The track tensioner pushes rearward on something fixed across the inside of the side beam. That is your part: two to a base, 400 a year.

From the tensioner's axis, the walls are 97 mm to each side and the roof is 69 mm above; one roof corner is a fold of 14 mm inside radius. The piston's head is 56 mm across with a 1 mm chamfer. A spigot sticks out of it, 36 mm in diameter and 28 long, with a flat 14 mm from the axis on the outward side. The grease valve is on that same side, and the piston must not go in any other way round. Behind your part stand two level ribs, 10 mm thick, centred 29 mm above and below the axis.

The push reaches 50 kN. Mud gets in here and must be able to leave.

This piece locates the piston and hands its 50 kN to the ribs behind, so it can be a flat plate: 10 mm S355, laser-cut.

The pocket is a D, 37 mm across with its flat at 14.5, half a millimetre loose all round. The spigot enters only with the valve outward. The head then bears on a ring from 18.5 to 27 mm radius, about 1,200 mm², at some 41 MPa. Its rim reaches just past the ribs' inner faces, 24 mm from the axis; the plate must spread the push to them, which is to be tested.

The plate fills the beam from wall to wall and from the roof to 46 mm below the axis. Both top corners are clipped by 16 mm, which clears the fold. Two 48 × 32 slots, 60 mm either side of the axis, open the space between the ribs to let mud out.

CAD program (CadQuery, mm):

```python
"""Piston seat. Across the beam; its D-shaped pocket takes the piston only with the valve facing outward.

x (u below) runs outward from the beam's middle, y (z below) up from the ground; the tensioner's axis is at x = 0, y = 341.
"""

import math

import cadquery as cq

IDLER_Z = 341
BEAM_IN = 97
SHELL_T = 6
SHELL_BEND = 14
BEAM_TOP = 416
CEILING = BEAM_TOP - SHELL_T
CORNER_CLIP = SHELL_BEND + 2
SPIGOT_D = 36
SPIGOT_FLAT = 14
SEAT_BOTTOM = 295
SEAT_T = 10
SEAT_WINDOW_U, SEAT_WINDOW_L, SEAT_WINDOW_H = 60, 48, 32  # they let mud out from between the ribs
LOOSE = 0.5


def cross_section(bottom, foot):
    """The inside of the beam in (u, z) down to bottom, with clipped upper corners; foot: the lower right corner's points."""
    half = [*[(BEAM_IN - du, bottom + dz) for du, dz in foot], (BEAM_IN, CEILING - CORNER_CLIP), (BEAM_IN - CORNER_CLIP, CEILING)]
    return half + [(-u, z) for u, z in reversed(half)]


pocket_r = SPIGOT_D / 2 + LOOSE
pocket_flat = SPIGOT_FLAT + LOOSE
pocket_h = math.sqrt(pocket_r**2 - pocket_flat**2)  # half the length of the flat

pocket = (
    cq.Workplane("XY", origin=(0, IDLER_Z, 0))
    .moveTo(pocket_flat, pocket_h)
    .threePointArc((-pocket_r, 0), (pocket_flat, -pocket_h))
    .close()
    .extrude(SEAT_T, both=True)
)
windows = (
    cq.Workplane("XY", origin=(0, IDLER_Z, 0))
    .pushPoints([(-SEAT_WINDOW_U, 0), (SEAT_WINDOW_U, 0)])
    .slot2D(SEAT_WINDOW_L, SEAT_WINDOW_H)
    .extrude(SEAT_T, both=True)
)

result = (
    cq.Workplane("XY")
    .polyline(cross_section(SEAT_BOTTOM, [(0, 0)]))
    .close()
    .extrude(SEAT_T / 2, both=True)
    .cut(pocket)
    .cut(windows)
)
```
